The finger hook of a hand-held pipette is hollow from above. This part closes the hollow, so that it gathers no dirt. Positions are from the centre of a catch hole in the hook, at its catch face.

- Opening to close: 16.5 x 9.7 mm, centred 2.1 mm toward the handle. The hook is 14 mm wide.
- Over the hole, the hook's top lies 5.2 mm above the catch face. It is an arc of 14.5 mm radius, centred 2.3 mm toward the handle and 9.1 mm down, which runs into a 9° fall toward the handle.
- Catch hole: 3.2 mm along the hook and 3 mm across. Below the catch face it is 0.6 mm longer at each end.
- The user's finger lies 1.1 mm below the catch face and must not feel anything.
- It goes on once, by hand, and must stay on when gloves brush over it. It carries no other load.
- 15 to 40 °C, wiped with 70% ethanol.
- 50,000 a year.

A lid that is pressed on once and then stays needs a snap fit, and PP bends far enough for one. It is moulded in one piece with its two legs.

The shell is 0.8 mm thick and follows the arc and slope of the hook. At 19.2 x 11.4 mm it laps the opening by at least 0.6 mm all round. Its upper edge is rounded by 0.35 mm, so that gloves slide over it.

The legs are 0.9 mm thick and about 5.4 mm long down to their barbs. The barbs span 3.94 mm and the hole is 3.2 mm, so each leg bends in by 0.37 mm. The strain is 1.5 × 0.9 × 0.37 / 5.4² = 1.7%, which PP takes. The 1.34 mm between the legs leaves room for both to bend.

The barbs have 0.2 mm to spare past the catch face, so they still snap home if the moulding varies. The legs end 1 mm below that face, about level with the surface that the finger touches.

CAD program (build123d, mm):

```python
"""Hook cover."""

from math import cos, radians, sin, tan
from build123d import *

TOP, TOP_SLOPE = 112.3, 9
HOOK_X = -18.3
HOOK_R = 14.5
FINGER_X = -20.6
COVER_X, COVER_L, COVER_W, COVER_T = -19.2, 19.2, 11.4, 0.8
LATCH, LATCH_L, LATCH_W, LATCH_ROOM = 109.6, 3.2, 3, 0.2  # the cover's catch, and the room past its barbs


def polar(r, angle):
    return r * cos(radians(angle)), r * sin(radians(angle))


def outline(*points, on=Plane.XZ):
    """A face through points: (r, z) of a round piece, or a side view."""
    with BuildSketch(on) as sketch:
        with BuildLine():
            Polyline(*points, close=True)
        make_face()
    return sketch.sketch


def rim(faces):
    """The edges round a patch of faces."""
    edges = [edge for face in faces for edge in face.edges()]
    return [edge for edge in edges if edges.count(edge) == 1]


def top_at(x):
    return TOP - x * tan(radians(TOP_SLOPE))


def hook_side(lift):
    """Side view of all that lies under the handle's top, raised by lift."""
    centre = Vector(HOOK_X, top_at(HOOK_X) - HOOK_R / cos(radians(TOP_SLOPE)))
    crest, left = (centre + polar(HOOK_R + lift, a) for a in (90 - TOP_SLOPE, 180))
    far = crest + polar(50, -TOP_SLOPE)
    with BuildSketch(Plane.XZ) as sketch:
        with BuildLine():
            RadiusArc(left, crest, HOOK_R + lift)
            Polyline(crest, far, (far.X, -1), (left.X, -1), left)
        make_face()
    return sketch.sketch


def cover_side(lift):
    return Pos(-FINGER_X, 0, -LATCH) * hook_side(lift)


x, root = LATCH_L / 2 - 0.03, 5.6
with BuildPart() as cover:
    extrude(cover_side(COVER_T), amount=7, both=True)
    extrude(cover_side(0), amount=7, both=True, mode=Mode.SUBTRACT)
    with BuildSketch():
        with Locations((COVER_X - FINGER_X, 0)):
            RectangleRounded(COVER_L, COVER_W, 1.5)
    extrude(amount=10, both=True, mode=Mode.INTERSECT)
    fillet(rim(cover.faces().filter_by(lambda f: f.normal_at().Z > 0.1)), 0.35)
    leg = outline((x - 0.9, -1), (x - 0.1, -1), (x + 0.4, -LATCH_ROOM - 0.15), (x + 0.4, -LATCH_ROOM), (x, -LATCH_ROOM), (x, root), (x - 0.9, root))
    for turn in (0, 180):  # barbed legs
        extrude(Rot(Z=turn) * leg, amount=LATCH_W / 2 - 0.1, both=True)

result = cover.part
```
